A pin holds two sprung switch blades together and lets them spread as they slide over a contact. Starting from the first blade's outer face, it passes a 4 mm blade, a 5 mm contact gap, a second 4 mm blade and a spring 9 mm long, and ends in a 1.5 mm locking plate that slides on from the side in a slot 5.1 mm wide. The blades' holes are 6.2 mm and the spring's bore is 7.2 mm. The spring pulls on the pin with 74 N. The shaft window around it leaves 28.3 mm end to end, with a groove 10 mm wide for whatever bears on the first blade. Six pins a switch make 120,000 a year, for indoor use with some condensation.

The stack adds up to 23.5 mm, and the lock comes from the side, so the pin needs a head at one end and a groove at the other. At 120,000 a year I head it from C10C wire: head and end chamfer in one blow, groove rolled, then zinc plated.

The shank is 6 mm, free in the blades' holes. The head is 9 mm across and 1.8 mm thick, takes only about 4 mm of wire to upset, and fits the window's groove. The pin's groove is 4.8 mm in diameter and 1.8 mm wide, ending exactly at 23.5 mm, so the locking plate has 0.3 mm of play in all, along the pin as well as across it. Two millimetres of shank, chamfer included, remain beyond it as the shoulder.

Over all, the pin is 27.3 mm long, 1 mm inside the window. At the groove 74 N gives about 4 MPa, so size follows from handling and guidance, not strength.

CAD program (build123d, mm):

```python
"""Blade pin. The head bears on z = 0."""

from build123d import *

CONTACT_T = 5
BLADE_T = 4
BLADE_X = CONTACT_T / 2 + BLADE_T  # from the contact's middle to a closed blade's outer face
PIN_D = 6
PIN_L = 25.5
PIN_CHAMFER = 0.5
PIN_HEAD_D = 9
PIN_HEAD_H = 1.8
GROOVE_D, GROOVE_W = 4.8, 1.8
CONTACT_SPRING = {"wire": 1.4, "outer": 10, "active_coils": 2.5, "free_length": 12, "fitted_length": 9}  # 74 N
CLASP_T = 1.5
CLASP_X = BLADE_X + CONTACT_SPRING["fitted_length"]  # from the contact's middle to the locking plate
GROOVE_END = BLADE_X + CLASP_X + CLASP_T
UP = (Align.CENTER, Align.CENTER, Align.MIN)

with BuildPart() as pin:
    Cylinder(PIN_D / 2, PIN_L, align=UP)
    chamfer(pin.edges().group_by(Axis.Z)[-1], PIN_CHAMFER)
    with Locations((0, 0, GROOVE_END - GROOVE_W / 2)):
        Cylinder(PIN_D / 2, GROOVE_W, mode=Mode.SUBTRACT)
        Cylinder(GROOVE_D / 2, GROOVE_W)
    with Locations((0, 0, -PIN_HEAD_H)):
        Cylinder(PIN_HEAD_D / 2, PIN_HEAD_H, align=UP)

result = pin.part
```
